A mower's sloping 1.5 mm steel hood needs a seat for each of its two work lamps, so that they shine level and straight ahead; that is 2,000 seats a year. Take the centre of the lamp's back face as datum. The lamp is 112 mm wide and 26 mm high, weighs 60 g, and is held by two M4 screws 49 mm to either side. Its lead leaves at the centre. The hood falls forward at 43.7 degrees and passes 18.4 mm below the datum. The lead enters the hood through a 12 mm grommet hole, 17.7 mm behind the datum and 1.6 mm below it. Rain, branches and vibration are normal.

The lamp needs an upright face on a slope, and the lead's hole behind it needs a roof. A small box, open toward the hood, gives both. It is cut from 1.5 mm DC01, the same sheet as the hood, so the two weld together well.

Front and roof are one folded strip. Two four-sided cheeks bend back from the front, and their lower edges follow the 43.7 degree slope. The box is 124 mm wide, 6 mm more than the lamp on each side, and its top edge lies 16 mm above the lamp's centre, 3 mm over the lamp.

The roof runs back about 34 mm until it meets the hood, so the grommet lies inside, out of rain and branches. An 8 mm hole passes the lead. The screws go into pressed-in M4 nuts, since nobody can reach behind once the box is welded on.

The model, in build123d:

```python
"""Lamp holder. Origin at the middle of its top front edge, 16 mm above the brief's datum; its rim lies on the hood's slope, which runs from BROW to NOSE."""

import math
from build123d import *

RIGHT, LEFT = SIDES = (-1, 1)
X, Y, Z = Vector(1, 0, 0), Vector(0, 1, 0), Vector(0, 0, 1)


def polar(centre, radius, angle):
    """The point at a radius from a centre, at an angle from the first axis."""
    return centre[0] + radius * math.cos(math.radians(angle)), centre[1] + radius * math.sin(math.radians(angle))


def heading(a, b):
    return math.degrees(math.atan2(b[1] - a[1], b[0] - a[0]))


BROW = (333, 529)
NOSE = (463, 405)
NOSE_SLOPE = heading(BROW, NOSE)
CLINCH_HOLE = {4: 5.4, 5: 6.4, 6: 8.7}  # seats of self-clinching nuts
SKIN_T = SKIN_R = 1.5  # sheet and inside bend radius
LAMP_X = 410
HOLDER_TOP = 490
HOLDER_W = 124
LAMP_DROP = 16
LAMP_SCREW_Y = 49
LAMP_LEAD_HOLE = 8


def outline(*corners):
    """A face through (x, y) corners; a third number rounds that corner."""
    points, arcs, edges = [Vector(c[0], c[1]) for c in corners], [], []
    for before, here, after, corner in zip(points[-1:] + points, points, points[1:] + points[:1], corners):
        a, b, r = (before - here).normalized(), (after - here).normalized(), corner[2] if len(corner) > 2 else 0
        half = math.radians(a.get_angle(b)) / 2
        arcs.append((here + a * r / math.tan(half), here + (a + b).normalized() * (r / math.sin(half) - r), here + b * r / math.tan(half)) if r else (here,))
    for arc, following in zip(arcs, arcs[1:] + arcs[:1]):
        if len(arc) == 3:
            edges.append(Edge.make_three_point_arc(*arc))
        if (following[0] - arc[-1]).length > 1e-6:
            edges.append(Edge.make_line(arc[-1], following[0]))
    return Face(Wire(edges))


def folded(line, t, r):
    """The section of a folded sheet: the line is one face, and the metal lies to its right. A third number is that bend's own radius."""
    ways = [heading(a, b) for a, b in zip(line, line[1:])]
    near, far = [line[0]], [polar(line[0], t, ways[0] - 90)]
    for point, way_in, way_out in zip(line[1:], ways, ways[1:]):
        turn = (way_out - way_in + 180) % 360 - 180
        inner = point[2] if len(point) > 2 else r
        near.append((*point[:2], inner + t * (turn < 0)))
        far.append((*polar(point, t / math.cos(math.radians(turn / 2)), way_in + turn / 2 - 90), inner + t * (turn > 0)))
    return outline(*near, line[-1], polar(line[-1], t, ways[-1] - 90), *far[::-1])


def flange(origin, along, down, inward, corners, t, r, relief=0):
    """A flange bent square off a panel. Corners are (along the bend, depth), from one end of the bend to the other; relief: the flat between bend and panel."""
    start, end = corners[0][0], corners[-1][0]
    with BuildPart() as leg:
        with BuildSketch(Plane(origin + along * start + (down + inward) * (r + t), x_dir=-down, z_dir=down.cross(inward))):
            Circle(r + t)
            Circle(r, mode=Mode.SUBTRACT)
            Rectangle(2 * (r + t), 2 * (r + t), align=Align.MIN, mode=Mode.INTERSECT)
            if relief:
                with Locations((r, 0)):
                    Rectangle(t, relief, align=(Align.MIN, Align.MAX))
        extrude(amount=end - start, dir=along)
        with BuildSketch(Plane(origin, x_dir=along, z_dir=along.cross(down))):
            add(outline((start, r + t), *corners, (end, r + t)))
        extrude(amount=t, dir=inward)
    return leg.part


bend, fall = SKIN_T + SKIN_R, math.tan(math.radians(-NOSE_SLOPE))
height = HOLDER_TOP - BROW[1] + (LAMP_X - BROW[0]) * fall

def depth(drop):
    return (height - drop) / fall

with BuildPart() as holder:
    with BuildSketch(Plane.XZ):
        add(folded([(-depth(SKIN_T), 0), (0, 0), (0, SKIN_T * fall - height)], SKIN_T, SKIN_R))
    extrude(amount=HOLDER_W / 2 - bend, both=True)
    for side in SIDES:
        add(flange(Vector(0, side * HOLDER_W / 2, 0), -Z, -X, Y * -side, [(bend + 1, depth(bend + 1)), (height - 6, depth(height - 6))], SKIN_T, SKIN_R))
    with BuildSketch(Plane.YZ):
        with Locations(*[(side * LAMP_SCREW_Y, -LAMP_DROP) for side in SIDES]):
            Circle(CLINCH_HOLE[4] / 2)
        with Locations((0, -LAMP_DROP)):
            Circle(LAMP_LEAD_HOLE / 2)
    extrude(amount=-SKIN_T, mode=Mode.SUBTRACT)

result = holder.part
```
